- What it does: carries a drone's nose wheel in its fork and clamps fork, spacers and bearings into one stack.
- Fork: two legs, 46 mm apart inside and 58 mm over the outer faces, each with a 10 mm reamed hole.
- Between the legs: two 10 × 26 × 8 mm ball bearings with their spacers, filling the 46 mm. The bearings' middles are 22 mm apart.
- Far end: M8 washer, 1.6 mm, and locknut, 9.2 mm high.
- The axle stands still; it must be held with a spanner while the nut is tightened, and come out sideways for a tyre change.
- Worst load: a 3 g landing, 560 N upwards on the wheel.
- Wet runways, grit.
- 60 pieces a year.

Each bearing carries 280 N, 15 mm from the middle of its fork leg. That makes 4.2 N m in a 10 mm shaft of 98 mm³, or 43 MPa, so strength is no problem and I can choose for rust and easy turning: stainless 303, blackened.

The shaft is 9.98 mm in diameter, to slide through bearings and reamed legs without rattling. It is 57 mm long against the fork's 58. This missing millimetre matters: the washer then presses on the fork leg and clamps the stack, where a longer shaft would stop the nut first. Fourteen millimetres of M8 thread leave about 2 mm showing beyond the locknut.

The head is 24 mm across and 8 mm high. Two flats, 19 mm apart, take a spanner on its outer 6 mm; the last 2 mm stay round, as a full flange against the leg.

The model, in FreeCAD:

```python
"""Nose axle."""

import FreeCAD as App
import Part
from FreeCAD import Vector

WHEEL_BEARING = (10, 26, 8)
FORK = (58, 46, 24, 71, 10)


def flats(shape, across, start, end):
    """Two spanner flats between these z."""
    for y in (across / 2, -across / 2 - 10):
        shape = shape.cut(Part.makeBox(40, 10, end - start, Vector(-20, y, start)))
    return shape


def turned(profile):
    """From its half section: radius, z."""
    points = [Vector(r, 0, z) for r, z in profile]
    face = Part.Face(Part.makePolygon(points + points[:1]))
    return face.revolve(Vector(0, 0, 0), Vector(0, 0, 1), 360)


def shaft(steps, bore=0, edge=0.5):
    """The half section of a shaft of (diameter, length) steps from z = 0; both ends, and the outer edge of each step, are chamfered."""
    ends = [0]
    for _, length in steps:
        ends.append(ends[-1] + length)
    points = []
    for k, (d, _) in enumerate(steps):
        start, end, r = ends[k], ends[k + 1], d / 2
        points += [(r - edge, start), (r, start + edge)] if k == 0 or steps[k - 1][0] < d else [(r, start)]
        points += [(r, end - edge), (r - edge, end)] if k == len(steps) - 1 or steps[k + 1][0] < d else [(r, end)]
    return [(bore / 2, 0), *points, (bore / 2, ends[-1])]


AXLE_THREAD = 14
AXLE_SEAT = WHEEL_BEARING[0] - 0.02
AXLE_HEAD = (24, 8)
NOSE_AXLE_PROFILE = shaft([AXLE_HEAD, (AXLE_SEAT, FORK[0] - 1), (8, AXLE_THREAD)])
NOSE_AXLE_FLATS = (19, 0, AXLE_HEAD[1] - 2)

axle = turned(NOSE_AXLE_PROFILE)
axle = flats(axle, *NOSE_AXLE_FLATS)

result = axle
Part.show(result)
```
